One removable panel closes the upper rear opening of a gas cart, 540 mm wide and 255 mm high, and holds seven bulkhead fittings for gas at up to 3 bar in tube of 1/4 inch or less. Seen from outside and measured from the opening's middle, the fittings, with M12 threads and 16 mm hexagons, lie 15.5 mm up at -184, -92, 0, 47, 92, 138 and 184 mm; steel strips 20 mm wide run up both sides, 2.5 mm behind the frame's face, with M4 threads at ±260 mm, at mid-height and 110 mm above and below. Four flow controllers of 5 W and a 10 W screen warm the closed bay behind, so the panel must let out this heat and any leaked gas; the yearly need is 40.

Gas pressure hardly loads this panel: 0.3 MPa x 32 mm² of 1/4 inch tube is about 10 N a fitting. Sheet of 1.5 mm is enough, provided its free edges are stiff. Top and bottom are therefore folded in by 14 mm, over 494 mm, which clears the strips at the sides.

The seven round holes are 12.3 mm wide and leave an M12 thread 0.15 mm a side. The closest two are 45 mm apart, so a spanner fits between the 16 mm hexagons.

Fifteen slots of 60 x 5 mm lie in three rows above the fittings, because the 30 W of warm air collects at the top of the bay, and fifteen more below them, in rows 81, 95 and 109 mm below the opening's middle. Each field opens about 44 cm². The closed bay has no other vents: with the upper field alone, air would have to enter and leave through the same 33 mm of height and would carry off 30 W only at some 90 K over the room, and gas that is heavier than air would stay below the slots. With 170 mm between inlet and outlet, the air alone carries off 30 W at about 25 K. Heavy gas can run out down to 16 mm above the opening's lower edge; what lies deeper is stirred up by the entering air, which is cooler than the bay's and sinks. The steel sheet gives off heat too: the bay's rear and two sides alone, 0.40 m² at about 5 W/m²K, pass 30 W at some 15 K over the room.

The outline of 538 x 253 mm leaves 1 mm all round, and six 4.5 mm holes meet the strips' threads. All the openings are cut by laser in one pass from DC01 before folding, which suits 40 panels a year.

CAD program (build123d, mm):

```python
"""Gas panel."""

from build123d import *

ADD, CUT = Mode.ADD, Mode.SUBTRACT


def pm(size, middle=0):
    return middle - size, middle + size


def grid(xs, ys):
    return [(x, y) for x in xs for y in ys]


def row(pitch, count, middle=0):
    return [middle + pitch * (k - (count - 1) / 2) for k in range(count)]


def vents(columns, rows, x, y):
    return grid(row(VENT_PITCH[0], columns, x), row(VENT_PITCH[1], rows, y))


SHEET = 1.5
CLEAR = {3: 3.4, 4: 4.5, 5: 5.5, 6: 6.6}
BULKHEAD_HOLE = 12.3
VENT_SLOT, VENT_PITCH = (60, 5), (80, 14)
CASTOR_H = 92
PAD_T = 8
BASE_Z = CASTOR_H + PAD_T
CUBE = 600
BAR = 30
SPAN = CUBE - 2 * BAR
DECK_Z = BASE_Z + (CUBE + BAR) / 2
BAY_H = (SPAN - BAR) / 2
HIGH_BAY = DECK_Z + BAY_H / 2
PANEL_W = SPAN - 2
PANEL_H = BAY_H - 2
BATTEN_W = 20
BATTEN_HOLES = row(110, 3)
BATTEN_X = (SPAN - BATTEN_W) / 2
PANEL_SCREWS = grid(pm(BATTEN_X), BATTEN_HOLES)
PANEL_RIM = 14
GAS_PANEL_VENTS = vents(5, 3, 0, 75) + vents(5, 3, 0, -95)  # warm air leaves through the upper field; fresh air enters, and heavy gas leaves, through the lower
CHANNEL_X, GAS_Z = row(92, 5), 458  # five gas lines, seen from the cart's front, and their height over the floor; the panel is seen from the rear, so x changes sign below
CARRIER_X = CHANNEL_X[1]
PORT_RISE = 100
RELIEF_OFFSET = 46
TANK_X = 45
PORT_X = [*CHANNEL_X, CHANNEL_X[0] + RELIEF_OFFSET, CARRIER_X + TANK_X]
PLANES = {"X": Plane.YZ, "Y": Plane.XZ, "Z": Plane.XY}
MIDDLE = [(0, 0)]


def plane_of(axis):
    return PLANES[axis] if isinstance(axis, str) else Plane(axis)


def outline(corners):
    """A polygon; a third number rounds that corner, or chamfers it if negative."""
    with BuildSketch() as sketch:
        Polygon(*[corner[:2] for corner in corners], align=None)
        for x, y, size in (corner for corner in corners if len(corner) == 3):
            (fillet if size > 0 else chamfer)(sketch.vertices().sort_by_distance((x, y, 0))[0], abs(size))
    return sketch.sketch


def pad(sketch, start, end, axis="Z", mode=ADD):
    plane = plane_of(axis)
    low = -max(start, end) if plane is PLANES["Y"] else min(start, end)
    extrude(plane.offset(low) * sketch, abs(end - start), dir=plane.z_dir, mode=mode)


def prism(corners, start, end, axis="Z", mode=ADD):
    pad(outline(corners), start, end, axis, mode)


def slab(width, height, start, end, spots=MIDDLE, axis="Z", mode=ADD, r=0):
    with BuildSketch() as sketch:
        with Locations(*spots):
            RectangleRounded(width, height, r) if r else Rectangle(width, height)
    pad(sketch.sketch, start, end, axis, mode)


def disc(d, start, end, spots=MIDDLE, axis="Z", mode=ADD):
    with BuildSketch() as sketch:
        with Locations(*spots):
            Circle(d / 2)
    pad(sketch.sketch, start, end, axis, mode)


def holes(d, start, end, spots=MIDDLE, axis="Z"):
    disc(d, start, end, spots, axis, CUT)


def slots(length, width, start, end, spots=MIDDLE, axis="Z", turn=0):
    with BuildSketch() as sketch:
        with Locations(*spots):
            SlotOverall(length, width, rotation=turn)
    pad(sketch.sketch, start, end, axis, CUT)


def folded(line, t, start, end, axis="Z"):
    """Sheet folded along a line, with the metal on its left and an inside radius of one thickness."""
    points = [Vector(*point) for point in line]
    ways = [(b - a).normalized() for a, b in zip(points, points[1:])]
    lefts = [Vector(-way.Y, way.X) for way in ways]
    near, far = [], []
    for point, before, after in zip(points, lefts[:1] + lefts, lefts + lefts[-1:]):
        across, turn = point + (before + after) * (t / (1 + before.dot(after))), before.cross(after).Z
        radii = ((), ()) if abs(turn) < 1e-9 else ((2 * t,), (t,)) if turn > 0 else ((t,), (2 * t,))
        near.append((point.X, point.Y, *radii[0]))
        far.append((across.X, across.Y, *radii[1]))
    prism(near + far[::-1], start, end, axis)


def panel_sheet(height, screws):
    """A flush panel: its two free edges are folded in, the others lie on battens."""
    folded([(height / 2, -PANEL_RIM), (height / 2, 0), (-height / 2, 0), (-height / 2, -PANEL_RIM)], SHEET, *pm(BATTEN_X - 13), "X")
    slab(PANEL_W, height - 10, -SHEET, 0)
    slab(BATTEN_W, height, -SHEET, 0, grid(pm((PANEL_W - BATTEN_W) / 2), [0]))
    holes(CLEAR[4], -SHEET, 0, screws)


with BuildPart() as panel:
    panel_sheet(PANEL_H, PANEL_SCREWS)
    holes(BULKHEAD_HOLE, -SHEET, 0, [(-x, GAS_Z + PORT_RISE - HIGH_BAY) for x in PORT_X])
    slots(*VENT_SLOT, -SHEET, 0, GAS_PANEL_VENTS)

result = panel.part
```
